We need a hand-tightened nut that locks a drone's folding arm open. Measure x outward from the joint face.

On the inner side is a 56 × 5 mm stub trapezoidal thread, from x -23 to 0, with a relief behind it to x -29.5. On the side to which the arm folds the thread is cut away, a quarter of the way round and nearly half at the joint face; underneath it is whole. On the outer side the arm has a 52.3 mm collar, 26 mm long. Behind the collar a shoulder, sloping 30° from square, drops to a 47.4 mm barrel. The barrel thins to 46.6 mm beyond x 59, and is clear to x 91 for parking the nut while the arm is folded.

Lift bends the joint with up to 169 N m, and the nut must carry it. It must not shake loose in flight. It gets rain, grit and gloved hands, at 0 to 50 °C.

12,000 a year.

The nut works like a pipe union: its thread pulls, and an inner cone draws the arm's shoulder against the joint. It reaches from x -30.5 to 36, so when it is home it hides thread and relief. If either shows, the arm isn't locked. But both are already hidden 1 mm, a fifth of a turn, before the nut is home, so the hand must also feel it come up tight.

It is 63.4 mm across at its inner end and tapers to 62.2 mm at x 28. The thinnest ring between thread and cone, at the thread's run-out, is 3 mm thick. As a tube that section has about 8,000 mm³, so 169 N m makes some 21 MPa, which suits glass-filled nylon with room for peaks at the thread.

The blank is moulded along its axis. Bore, thread and ring groove are then cut on a lathe. The cone is moulded to size, with nothing left to cut, so the blank must be centred on its cone for all of them to run true to each other.

A groove in the neck holds a 47 × 2 mm O-ring, squeezed by a tenth on the barrel. Its drag is the same over the whole thread and resists shaking. The neck has 0.15 mm of play a side, so the nut slides out to its parking place.

A wet glove would slip on a smooth outside, so the blank has twelve flutes to grip, 8 mm wide and 1.5 mm deep, from x 8 outward, with a straight floor that runs out on the sloping end at x 31. They open outward, the way the mould draws. They start on a 45° slope, because a square step would put a sharp corner only 2.9 mm from that of the run-out. They leave 3.3 mm of wall, more than at the run-out. They don't follow the slope down to the end: over the ring groove the wall is only 2.2 mm, and they would leave 0.7 mm of it.

The model, in CadQuery:

```python
"""Lock sleeve. A union nut: it screws onto the root and draws the knuckle's shoulder in, so that the joint faces press together."""

from math import radians, tan
import cadquery as cq

THREAD_D, THREAD_MINOR, THREAD_PITCH, THREAD_ANGLE = 56, 52.6, 5, 30  # a stub trapezoidal thread
THREAD_DEPTH, THREAD_TIP = 2, 2.1  # of the groove in either piece
SLEEVE_LEAD_IN = 8
RUN_OUT = 5.5
SLEEVE_RELIEF_D = 56.8
RING_X = 33
RING_GROOVE_D = 51
RING_GROOVE_W = 2.65
COLLAR_D, COLLAR_L, SHOULDER_ANGLE, SHOULDER_R = 52.3, 26, 30, 2  # the knuckle's end, whose shoulder the sleeve draws in
KNUCKLE_D = 47.4
SLEEVE_D = 62
SLEEVE_MOUTH = -30.5
SLEEVE_END = 36
GRIPS, GRIP_D, GRIP_DEPTH, GRIP_START, GRIP_DRAFT = 12, 14, 1.5, 8, 0.6  # round flutes, 8 wide at the surface


def rise(length, angle):
    return length * tan(radians(angle))


def turn(points, at=(0, 0, 0)):
    """Revolves a half section of (radius, height) points about the line along x through `at`."""
    return cq.Workplane("ZX", origin=at).polyline(points).close().revolve(360, (0, 0, 0), (0, 1, 0))


def thread_groove(surface, way, middle):
    """The lock's groove, sunk into a diameter inward (way = -1) or outward. `middle` is its x where it crosses +z."""
    floor, over = surface / 2 + way * THREAD_DEPTH, surface / 2 - way * 0.2
    flare = THREAD_TIP / 2 + rise(THREAD_DEPTH + 0.2, THREAD_ANGLE / 2)
    path = cq.Wire.makeHelix(THREAD_PITCH, THREAD_PITCH, surface / 2)
    coil = (
        cq.Workplane("XZ")
        .polyline([(floor, -THREAD_TIP / 2), (over, -flare), (over, flare), (floor, THREAD_TIP / 2)])
        .close()
        .sweep(path, isFrenet=True)
        .val()
    )
    along_x = cq.Location(cq.Plane(origin=(0, 0, 0), xDir=(0, 0, 1), normal=(1, 0, 0)))
    return [coil.moved(along_x * cq.Location((0, 0, middle + k * THREAD_PITCH))) for k in range(-5, 1)]


def shoulder(radius):
    """Where the cone of the knuckle's shoulder has this radius."""
    return radius, COLLAR_L + rise(COLLAR_D / 2 - radius, SHOULDER_ANGLE)


def grip_flutes():
    """The room of the flutes for a gloved hand. Each starts on a 45 degree slope and opens outward along x, as the mould draws."""
    r, length = GRIP_D / 2, SLEEVE_END - GRIP_START
    flute = turn(
        [(0, -0.5), (r - GRIP_DEPTH - 0.5, -0.5), (r, GRIP_DEPTH), (r + rise(length - GRIP_DEPTH, GRIP_DRAFT), length), (0, length)],
        (GRIP_START, 0, SLEEVE_D / 2 + 0.3 - GRIP_DEPTH + r),
    )
    return [flute.rotate((0, 0, 0), (1, 0, 0), 360 * (k + 0.5) / GRIPS) for k in range(GRIPS)]


r, outer, neck, minor = THREAD_D / 2, SLEEVE_D / 2, KNUCKLE_D / 2 + 0.15, THREAD_MINOR / 2
start = SLEEVE_MOUTH + SLEEVE_LEAD_IN
free = SLEEVE_RELIEF_D / 2
inside = [shoulder(minor), (minor, RUN_OUT), (free, RUN_OUT), (free, 0), (minor, 0), (minor, start)]
play = THREAD_TIP + rise(2 * THREAD_DEPTH - r + minor, THREAD_ANGLE / 2) - THREAD_PITCH / 2

sleeve = turn([(free + 0.2, SLEEVE_MOUTH + 1), (free + 0.7, SLEEVE_MOUTH), (outer + 0.7, SLEEVE_MOUTH), (outer + 0.1, COLLAR_L + 2),
               (neck + 3, SLEEVE_END), (neck, SLEEVE_END), shoulder(neck + 0.1), *inside, (free + 0.1, start)])
sleeve = (
    sleeve.edges("%CIRCLE")
    .edges(cq.selectors.NearestToPointSelector((shoulder(neck + 0.1)[1], 0, 0)))
    .fillet(SHOULDER_R)
)
for flute in grip_flutes():
    sleeve = sleeve.cut(flute)
sleeve = sleeve.cut(
    cq.Workplane("YZ", origin=(RING_X - RING_GROOVE_W / 2, 0, 0)).circle(RING_GROOVE_D / 2).extrude(RING_GROOVE_W)
)
for coil in thread_groove(THREAD_MINOR, 1, play - 0.02 - THREAD_PITCH / 2):
    sleeve = sleeve.cut(cq.Workplane(obj=coil))

result = sleeve
```
